We need the lever that lifts and swings one leg of a small walking toy. Take the hip pivot as datum.

- Inward, 12.5 mm away, a carrier drives it through a ball socket of 6.15 mm bore, whose mouth is 5.2 mm at its tightest.
- At the datum it rocks and slides in a hip post: two slots 3.15 mm high in cheeks 6.9 mm apart inside and 10 mm outside. The post's roof is about 4 mm above the datum.
- Outward, 26 mm away, the leg hangs on it in two 3.2 mm seats. They stand 8.6 mm apart and end 13.4 mm apart.

The outer end moves from 9° below level to 29° above, and the link swings up to about 20° sideways in the socket. The leg may push up with 50 N, which must not bend it; a hard fall brings more, which drop tests will judge. It runs greased, indoors. Quantity: 600,000 a year.

The link slides in three joints and takes shock, so I mould it in acetal, which runs well on greased plastic and is tough.

Two pairs of 3 mm trunnions fit the hip slots and the leg's seats, and a 6 mm ball fits the socket. At 50 N the hip sees 50 × 26 = 1,300 N mm. The shank there is solid, 6.6 × 4.6 mm, which gives 56 MPa, under the yield of about 65. Its width just passes between the cheeks.

The ball carries 50 × 26 / 12.5 = 104 N. Its neck tapers from 4.5 mm at the root, where the stress is 59 MPa, so that it can swing in the mouth.

Outside the hip the beam grows to 8 × 5.4 mm. Three pockets in each face leave a 1.4 mm web and keep the section thin for moulding. A 1.8 mm hole cores out the ball for the same reason. The parting runs through the trunnions, so the mould needs no slides.

CAD program (CadQuery, mm):

```python
"""Upper link."""

import cadquery as cq

BOTH = (1, -1)
DRAFT = 1.0
LINK_IN, LINK_OUT = 12.5, 26
LINK_W, LINK_H, SHANK_W, SHANK_H, SHANK_L = 8, 5.4, 6.6, 4.6, 8  # neck, shank and beam of an upper link each bear about 60 N on the foot
TRUNNION = 3
KNEE_SPAN = 13
HIP_SPAN = 9.8
BALL_D = 6
BALL_CORE = 1.8
NECK_ROOT = 4.55
NECK_L = 5
NECK_TAPER = 9


def link_beam():
    """The outer part: from the hip trunnions at the origin to the trunnions in the leg."""
    shank = (
        cq.Workplane("XY")
        .center(0, -(SHANK_L + 1) / 2)
        .rect(SHANK_W, SHANK_L + 1)
        .extrude(SHANK_H / 2, both=True, taper=DRAFT)
    )
    beam = (
        cq.Workplane("XY")
        .polyline([
            (-SHANK_W / 2, -SHANK_L),
            (-LINK_W / 2, -SHANK_L - 1.5),
            (-LINK_W / 2, -LINK_OUT),
            (LINK_W / 2, -LINK_OUT),
            (LINK_W / 2, -SHANK_L - 1.5),
            (SHANK_W / 2, -SHANK_L),
        ])
        .close()
        .extrude(LINK_H / 2, both=True)
    )
    knee = cq.Workplane("YZ", origin=(0, -LINK_OUT, 0))
    body = (
        shank.union(beam)
        .union(knee.circle(LINK_H / 2).extrude(LINK_W / 2, both=True))
        .union(knee.circle(TRUNNION / 2).extrude(KNEE_SPAN / 2, both=True))
        .union(cq.Workplane("YZ").circle(TRUNNION / 2).extrude(HIP_SPAN / 2, both=True))
    )
    pocket = cq.Sketch().rect(LINK_W - 3.4, 4.6).vertices().fillet(0.5)
    for s in BOTH:
        body = body.cut(
            cq.Workplane("XY", origin=(0, 0, s * LINK_H / 2))
            .pushPoints([(0, -SHANK_L - 4.4 - 5.8 * k) for k in range(3)])
            .placeSketch(pocket)
            .extrude(-s * (LINK_H / 2 - 0.7), taper=DRAFT)
        )
    return body


def make_upper_link():
    root = LINK_IN - NECK_L
    shoulder = (
        cq.Workplane("XY")
        .polyline([
            (-SHANK_W / 2, -1),
            (SHANK_W / 2, -1),
            (SHANK_W / 2, 4),
            (2.5, root),
            (-2.5, root),
            (-SHANK_W / 2, 4),
        ])
        .close()
        .extrude(SHANK_H / 2, both=True, taper=DRAFT)
    )
    neck = (
        cq.Workplane("ZX", origin=(0, root - 0.2, 0))
        .circle(NECK_ROOT / 2)
        .extrude(NECK_L + 0.2, taper=NECK_TAPER)
    )
    centre = cq.Workplane("XY", origin=(0, LINK_IN, 0))
    link = link_beam().union(shoulder).union(neck).union(centre.sphere(BALL_D / 2))
    # cores the ball out
    return link.cut(centre.circle(BALL_CORE / 2).extrude(BALL_D / 2, both=True, taper=-DRAFT))


result = make_upper_link()
```
